An aluminium piston slides in a hard-anodised aluminium barrel, and the two must never touch. Design the bearing between them.

- Barrel: bore 60 H8, with one groove 8 mm wide along its length.
- Piston: a seat 53.98 mm across and 12 mm long, open at one end. A flange 57 mm across closes that end after this piece is on. The piston's body beside it is 59 mm across.
- Side load up to 900 N at full stroke, about 380 N on average over the stroke.
- Sliding speed 250 mm/s over 150 mm, back and forth, for 500 km.
- Some grease from the nut nearby, but it can't be relied on.
- Temperature from 10 to 60 degrees; it must not seize when warm.
- 900 pieces a year, fitted by hand.

Acetal runs on hard anodising with little grease. The pressure alone is light for it: 900 N / (59.9 × 11.8 mm) = 1.3 MPa. Together with the speed it is not: 1.3 MPa × 0.25 m/s = 0.32 MPa·m/s, and dry acetal stands about 0.1. The full load comes only at full stroke, where the piston turns back, but the average of 380 N still makes 0.13. Plain acetal therefore fails without grease, and the band must be made of acetal filled with PTFE, which stands about 0.3 dry; its shape stays. Wear over 500 km remains to be tested, and without grease: once the band has lost 0.45 mm on one side, the piston touches the barrel.

The band fills the seat: bore 54, length 11.8, so 0.2 mm is left along the piston once the flange closes the end. Outside it measures 59.92, which gives 0.04 mm all round in the barrel and keeps the 59 mm piston well off the wall.

Heat is what could make it seize, since acetal grows about 0.09 mm per metre and degree more than aluminium. Over 40 degrees that is some 0.7 mm round the 188 mm circumference. A 2 mm slit takes it up, so the band closes its gap and does not tighten in the bore.

It is turned from the filled acetal, bar or tube, and then slit. Its outer edges are chamfered 0.5 mm to lead it into the barrel.

The part in build123d (millimetres):

```python
"""Guide band."""

from build123d import *

LEAD_IN, EDGE_BREAK = 0.5, 0.3
GUIDE_BAND_D = 59.92
GUIDE_BAND_BORE = 54
GUIDE_BAND_L = 11.8
GUIDE_BAND_SLIT = 2
LOW = (Align.CENTER, Align.CENTER, Align.MIN)


def section(*corners):
    """Half section of a round piece, from corners given as (diameter, z)."""
    with BuildSketch(Plane.XZ, mode=Mode.PRIVATE) as half:
        Polygon(*[(d / 2, z) for d, z in corners], align=None)
    return half.sketch


def ring(outside, bore, z0, z1):
    return section((bore, z0), (outside, z0), (outside, z1), (bore, z1))


def rims(part, d, *heights):
    """The circular edges of diameter d at these heights."""
    return [e for e in part.edges().filter_by(GeomType.CIRCLE) if abs(2 * e.radius - d) < 0.001 and any(abs(e.arc_center.Z - z) < 0.001 and abs(e.center().Z - z) < 0.001 for z in heights)]


with BuildPart() as band:
    revolve(ring(GUIDE_BAND_D, GUIDE_BAND_BORE, 0, GUIDE_BAND_L), Axis.Z)
    chamfer(rims(band, GUIDE_BAND_D, 0, GUIDE_BAND_L), LEAD_IN)
    chamfer(rims(band, GUIDE_BAND_BORE, 0, GUIDE_BAND_L), EDGE_BREAK)
    with Locations((-GUIDE_BAND_D / 2, 0, 0)):
        Box(10, GUIDE_BAND_SLIT, GUIDE_BAND_L, align=LOW, mode=Mode.SUBTRACT)

result = band.part
```
